A slow spindle, up to 150 rpm, needs a mark that tells a fork light sensor its start angle once per turn.

z = 0 is the underside of the bearing hub above, on the spindle axis. The spindle is 8 mm in diameter, with a flat 0.5 mm deep from z = 0 down to -16.5. A coupling begins at z = -7.2. Above z = 0 there is a 22 mm bore, free up to a circlip at z = 2.

The sensor's slot lies from z = -4 to -9 and opens toward the axis: its mouth is 9.5 mm from the axis and its closed end 17 mm. The mark must be adjustable in angle to suit the sensor only by turning the spindle, never by slipping. Load is negligible. 150 a year, in a dry space.

The sensor needs an opaque rim with one gap, and the shaft needs a grip that can't slip. One turned piece of aluminium gives both.

The disc is 31 mm across, so its edge stands 1.5 mm from the closed end of the sensor's slot. It is 1 mm thick and lies at z = -7 to -6, in the middle of the 5 mm slot.

A notch 3 mm wide runs from 11 mm radius out through the rim, and gives one light pulse a turn.

A 16 mm boss makes the whole piece 7.5 mm high. Its radius of 8 mm stays 1.5 mm clear of the sensor's mouth, and its top enters the free bore by only 0.5 mm.

One M3 set screw bears on the spindle's flat, which fixes the angle. It sits 4.2 mm above the disc's lower face, below the hub, where a key reaches it from the side. A small chamfer in the upper end of the bore leads it onto the spindle.

CAD program (CadQuery, mm):

```python
"""Index disc. Origin on the spindle axis, at the disc's lower face: z = 0 here is z = -7 in the brief."""

import cadquery as cq

DISC_D = 31

disc = (
    cq.Workplane("XZ")
    .polyline([(4, 0), (DISC_D / 2, 0), (DISC_D / 2, 1), (8, 1), (8, 7.5), (4.3, 7.5), (4, 7.2)])
    .close()
    .revolve(360, (0, 0, 0), (0, 1, 0))
)

slot = (
    cq.Workplane("XY")
    .center(0, (12.5 + DISC_D) / 2)
    .slot2D(DISC_D - 12.5 + 3, 3, 90)
    .extrude(1)
)
drill = cq.Workplane("YZ").center(0, 4.2).circle(3 / 2).extrude(8)

result = disc.cut(slot).cut(drill)
```
